- Rim of a watertight equipment box on the side of a floating robot; a removable lid closes against it.
- The box is a trapezoid of 2.7 mm sheet, 714 mm wide at the top, 334 mm at the bottom and 501 mm high. Datum: middle of its bottom edge.
- The lid has the same outline and seals on 5 mm closed-cell foam, to be squeezed to 3.3 mm.
- The lid carries its own stiffener along the top edge.
- A battery 242 mm long and 190 mm high, or a control case on feet 318 mm long, must go in from the side. Each may be lifted 200 mm on its way.
- Water may stand 0.9 m above the bottom edge and presses the lid inward.
- 120 a year.

The sheet box is too thin to hold screw threads or give the foam a flat seat, so the rim is a plate of its own, laser-cut from 4.76 mm S235 and welded on. That thickness gives an M4 screw more than one diameter of thread.

The band is 25 mm wide all round. The screws run about 12 mm from the outer edge, which leaves some 11 mm of flat seat inside each hole. The threads open into the box, so their screws are set in sealant. There are 18: seven up each sloping side, about 82 mm apart, and four along the bottom. The top edge has none, since the lid is stiff there. Water presses the lid onto the foam, so the screws only have to keep the squeeze.

The opening is 299 mm wide at its foot and widens upward, so the 318 mm case passes once it is lifted. Its corners have 12 mm radii.

The model, in build123d:

```python
"""Box frame. y is up, and the datum, the middle of the bottom edge, lies at (0, 220)."""

from math import hypot
from build123d import *

PLATE = 4.76
SIDES = (-1, 1)  # left, right
KEEL_Z = 220
BOX_TOP = 721
BOX_LONG = 357
BOX_SHORT = 167
BOX_EDGE = 13
BOX_FLARE = (BOX_LONG - BOX_SHORT) / (BOX_TOP - KEEL_Z)
LID_SCREWS = [(e * (BOX_SHORT - BOX_EDGE + (z - KEEL_Z) * BOX_FLARE), z) for e in SIDES for z in range(247, 710, 77)] + [(x, KEEL_Z + 12) for x in (-120, -40, 40, 120)]
CUT = Mode.SUBTRACT


def outline(*corners):
    return Polygon(*corners, align=None)


def holes(d, points):
    with Locations(*points):
        Circle(d / 2, mode=CUT)


def trapezoid(inset=0, top=BOX_TOP):
    side = inset * hypot(1, BOX_FLARE)
    low, high = (BOX_SHORT - side + (z - KEEL_Z) * BOX_FLARE for z in (KEEL_Z + inset, top))
    return [(-high, top), (-low, KEEL_Z + inset), (low, KEEL_Z + inset), (high, top)]


t = PLATE
screw = 4

with BuildPart() as frame:
    with BuildSketch():
        outline(*trapezoid())
        with BuildSketch(mode=CUT) as opening:
            outline(*trapezoid(25, BOX_TOP - 25))
            fillet(opening.vertices(), 12)
        holes(screw, LID_SCREWS)
    extrude(amount=t)

result = frame.part
```
